- Outer end of a manipulator's upper arm; it carries the elbow.
- Datum: the elbow's axis, and the face that looks at the forearm (depth 0).
- Bearing 25 x 37 x 10, half of it standing out of the face. A ring, 54 mm across with four M3 screws on a 45 mm circle, holds that half.
- Four chains side by side turn round the axis, from 7 to 43 mm deep and 49 mm across, and leave along the arm.
- Arm tube: 60 x 40 x 2 mm, its faced end 35 mm from the axis. Inside, its narrow walls have seats 56.6 mm apart and 20.5 mm long.
- A cover, 70 x 66 mm, closes the side at 43 mm with four M3 screws at ±29 and ±28.5 mm.
- Chain pull: up to 1,900 N toward the tube, all four chains together; 1,200 N of it is the elbow's, the one next to the bearing.
- Wiped down. Ten a year.

The chains decide the inside: a pocket 50 mm wide with a round end, open to the cover and to the tube. It leaves 8 mm walls at the sides and 10 mm behind the axis. One milled block of 6061-T6 does it, 70 x 66 x 43 mm without its tongues, with all pocket work from the cover's side.

A 7 mm wall carries the elbow. Its seat is 5 mm deep for half the bearing, and the 34 mm hole behind leaves a lip for the outer ring.

The chain's pull presses the block's shoulder onto the tube's faced end, about 8 MPa over 240 mm², so the fasteners don't carry it. Two tongues, 20 mm long and 56.54 mm across, enter the seats with 0.06 mm of play and chamfered tips. On each side a 3 mm dowel takes the shear and two M3 screws hold the wall against the tongue.

The part in build123d (millimetres):

```python
"""Upper arm end."""

import math
from functools import cache
from build123d import *

PITCH = {2: 0.4, 3: 0.5, 4: 0.7, 5: 0.8, 6: 1, 8: 1.25, 12: 1.75}  # ISO 261, coarse
CLEAR = {2: 2.4, 3: 3.4, 4: 4.5, 5: 5.5, 6: 6.6, 8: 9, 12: 13}  # ISO 273, medium
TUBE_PIN_D = 3
SUNK = 2.24  # ISO 10642: head over thread
BEARING_3805 = (25, 37, 10)
CHAIN_04C = dict(pitch=6.35, roller=3.3, inside=3.1, over=6.4, pin=2.3, pin_l=7.9, plate=6, tooth=2.8)  # ISO 606 (ANSI 25); its press-fit connecting link is 8.4 wide
CHAIN_05B = dict(pitch=8, roller=5, inside=3, over=6.6, pin=2.3, pin_l=8.6, plate=7.1, tooth=2.8)  # ISO 606; its connecting link is 9.9 wide
RUN = 0.06
EASE = 0.4
CASE_X = (-60, 58)
STACK_END = 40
STACK_WASHER_T = 1
STACK_PLAY = 0.05
HEAVY_WORM = dict(name="Heavy worm", module=1.5, d=17, half=12.5, face=13, bearing=708)
LIGHT_WORM = dict(name="Arm worm", module=1.25, d=15, half=11, face=10, bearing=608)
STAGES = {25: (HEAVY_WORM, 29), 20: (HEAVY_WORM, 10.5), 16: (LIGHT_WORM, -6), 12: (LIGHT_WORM, -23), 8: (LIGHT_WORM, -39)}  # by shaft: the set and its x
SHAFTS = (25, 20, 16, 12, 8)
WALL = 7
GAP = 8
TUBE_T = 2
TONGUE_L = 20
BLOCK_R = 2
TUBE_SEAT = 0.3
TONGUE_CLEAR = 3
TUBE_PIN_X, TUBE_SCREW_X = 6, 14  # from a tube's end
ELBOW_RUN = dict(name="Elbow chain", chain=CHAIN_05B, teeth=16, links=88, lane=10.2, play=0.2, hub=26, jack=20)  # each chain has a lane wider than its connecting link; play: between its sprocket and the next; jack: its set screw
UPPER_RUN = dict(name="Upper arm chain", chain=CHAIN_04C, teeth=21, links=112, lane=8.6, play=0.2, hub=26, jack=25)
FORE_RUN = dict(name="Forearm chain", chain=CHAIN_04C, teeth=16, links=104, lane=8.6, play=0.4, hub=24, jack=20)
UPPER = dict(length=287, inside=36, deep=60, block=66, half=35, room=50, window=77, runs=(ELBOW_RUN, UPPER_RUN, UPPER_RUN, UPPER_RUN))  # stock tube 60 x 40 x 2
FORE = dict(length=278.5, inside=26, deep=50, block=56, half=30, room=40, window=72, runs=(FORE_RUN, FORE_RUN, FORE_RUN))  # stock tube 50 x 30 x 2; the length is its chains'
CLIP_LAND = 1.2  # the first sprocket in a link is that much shorter toward the joint, which leaves at least 2 of shaft beyond the circlip
UPPER_FACE = CASE_X[1] + GAP  # the upper arm's face toward its joints, from the upright axis about which the arm swings
COLLAR_SEAT = 5
COLLAR_LIP_D = 34
COLLAR_PCD = 45
FLANGE_D = 38
FLANGE_SUNK = 3.5
FLANGE_PCD = 32
WRIST_L = 26
MITRE_LARGE = dict(module=1.25, teeth=24, face=5.5, back=17.5, hub=22)
MITRE_HEX = 12
HAND_Z = (WRIST_L + GAP, 71)
GRIP_SCREW = 6
FLIP = Rot(180, 0, 0)
DOWN = (Align.CENTER, Align.CENTER, Align.MAX)


def polar(radius, angle):
    return radius * math.cos(math.radians(angle)), radius * math.sin(math.radians(angle))


def circle_of(count, pcd, start=45):
    return [polar(pcd / 2, start + 360 * k / count) for k in range(count)]


def level(z, up=1):
    """The face at height z that looks up or down; x stays x."""
    return Pos(0, 0, z) if up > 0 else Pos(0, 0, z) * FLIP


def spots(face, points):
    """Places on a face; on one that looks down, points keep their x and y."""
    down = Plane(face).z_dir.Z < -0.999
    return [face * Pos(x, -y if down else y) for x, y in points]


def drill(places, d, depth):
    with Locations(*places):
        Cylinder(d / 2, depth, align=DOWN, mode=Mode.SUBTRACT)


def tap(places, d, depth, blind=True):
    """A thread at its major diameter; under a blind one the tap drill goes on."""
    drill(places, d, depth)
    if blind:
        drill(places, d - PITCH[d], depth + 2 * PITCH[d])


def countersink(places, d, depth, deeper=0.0):
    drill(places, CLEAR[d], depth)
    with Locations(*places):
        Cone(d / 2, SUNK * d / 2 + deeper, (SUNK - 1) * d / 2 + deeper, align=DOWN, mode=Mode.SUBTRACT)


def seat(places, d, depth):
    """A bore with a lead-in."""
    drill(places, d, depth)
    with Locations(*places):
        Cone(d / 2, d / 2 + EASE, EASE, align=DOWN, mode=Mode.SUBTRACT)


COLLAR_SCREW_AT = circle_of(4, COLLAR_PCD)


def bearing_wall(face, wall, bearings=1):
    """Seat for the inner half of a joint's bearings, with the threads for its collar."""
    seat([face], BEARING_3805[1], bearings * BEARING_3805[2] - COLLAR_SEAT)
    drill([face], COLLAR_LIP_D, wall)
    tap([face * Pos(p) for p in COLLAR_SCREW_AT], 3, 6.5)


def flange_wall(face, screws, bore):
    """Pilot for a trunnion's flange, whose screws come from inside."""
    seat([face], FLANGE_D, FLANGE_SUNK)
    drill([face], bore, WALL)
    countersink([face * level(-WALL, -1) * Pos(p) for p in circle_of(screws, FLANGE_PCD, 180 / screws)], 3, WALL)


def wheel_span(shaft):
    """From a wheel's back to the end of its hub, which runs on the washer behind the next wheel outward."""
    backs = [x - size["face"] / 2 for size, x in STAGES.values()]
    k = SHAFTS.index(shaft)
    return backs[k], backs[k - 1] - STACK_WASHER_T - STACK_PLAY if k else STACK_END


def chain_z(link, k):
    """The middle of a link's k-th chain, from the face of the end block."""
    lanes = [run["lane"] for run in link["runs"]]
    return WALL + (link["inside"] - sum(lanes)) / 2 + sum(lanes[:k]) + lanes[k] / 2


def hub_span(link, k, face, way=1):
    """The two faces of the sprocket for a link's k-th chain, in a block that stands on face and reaches that way."""
    run = link["runs"][k]
    half = (run["lane"] - run["play"]) / 2
    return tuple(face + way * (chain_z(link, k) + z) for z in (CLIP_LAND * (k == 0) - half, half))[::way]


TRUNNION_BACK = UPPER_FACE + FLANGE_SUNK
TRUNNIONS = {  # bearings, size of the hexagon end, bore, where the hexagon starts and ends, screws in the flange
    "shoulder": (2, 25, 20, *(TRUNNION_BACK - x for x in wheel_span(25)[::-1]), 6),
    "elbow": (1, 20, 16, *hub_span(UPPER, 0, FLANGE_SUNK + GAP), 4),
    "wrist": (1, 16, 12, *hub_span(FORE, 0, FLANGE_SUNK + GAP), 4),
    "roll": (1, 12, GRIP_SCREW, HAND_Z[0] + FLANGE_SUNK - MITRE_LARGE["back"], HAND_Z[0] + FLANGE_SUNK - MITRE_HEX, 4),
}


def cover_screws(link):
    return [(x * (link["half"] - 6), y * (link["block"] / 2 - 4.5)) for x in (-1, 1) for y in (-1, 1)]


def tube_screws(link, y):
    """Two on each narrow side, in a block's frame, at y from the middle."""
    return [Pos(link["half"] + TUBE_SCREW_X, way * y, WALL + link["inside"] * f) * Rot(-90 * way, 0, 0) for way in (-1, 1) for f in (0.25, 0.75)]


def tube_pins(link, y):
    """One dowel on each narrow side, which takes the shear off the screws."""
    return [Pos(link["half"] + TUBE_PIN_X, way * y, WALL + link["inside"] / 2) * Rot(-90 * way, 0, 0) for way in (-1, 1)]


def tube_seat(link):
    """From the middle of a tube to the seat in its narrow wall."""
    return link["deep"] / 2 - TUBE_T + TUBE_SEAT


def end_block(link, flange=None):
    """z = 0 looks at the joint, two tongues on +x enter the tube's seats, and a cover shuts the sprockets in."""
    top, half, tongue = WALL + link["inside"], link["half"], tube_seat(link) - RUN / 2
    with BuildPart() as block:
        with BuildSketch():
            RectangleRounded(2 * half, link["block"], BLOCK_R)
        extrude(amount=top)
        with BuildSketch(Plane.XY.offset(WALL + TONGUE_CLEAR)) as tongues:
            with Locations((half, 0)):
                Rectangle(TONGUE_L, 2 * tongue, align=(Align.MIN, Align.CENTER))
            chamfer(tongues.vertices().group_by(Axis.X)[-1], 2 * EASE)
        extrude(amount=link["inside"] - 2 * TONGUE_CLEAR)
        with BuildSketch(Plane.XY.offset(WALL)):
            SlotCenterPoint((half + TONGUE_L, 0), (0, 0), link["room"])
        extrude(amount=link["inside"], mode=Mode.SUBTRACT)
        if flange:
            flange_wall(level(0, -1), TRUNNIONS[flange][-1], TRUNNIONS[flange][2] + 2)
        else:
            bearing_wall(level(0, -1), WALL)
        tap(spots(level(top), cover_screws(link)), 3, 7)
        tap(tube_screws(link, tongue), 3, 5, blind=False)
        drill(tube_pins(link, tongue), TUBE_PIN_D, 5)
    return block.part


@cache
def make_upper_arm_end():
    return end_block(UPPER)


result = make_upper_arm_end()
```
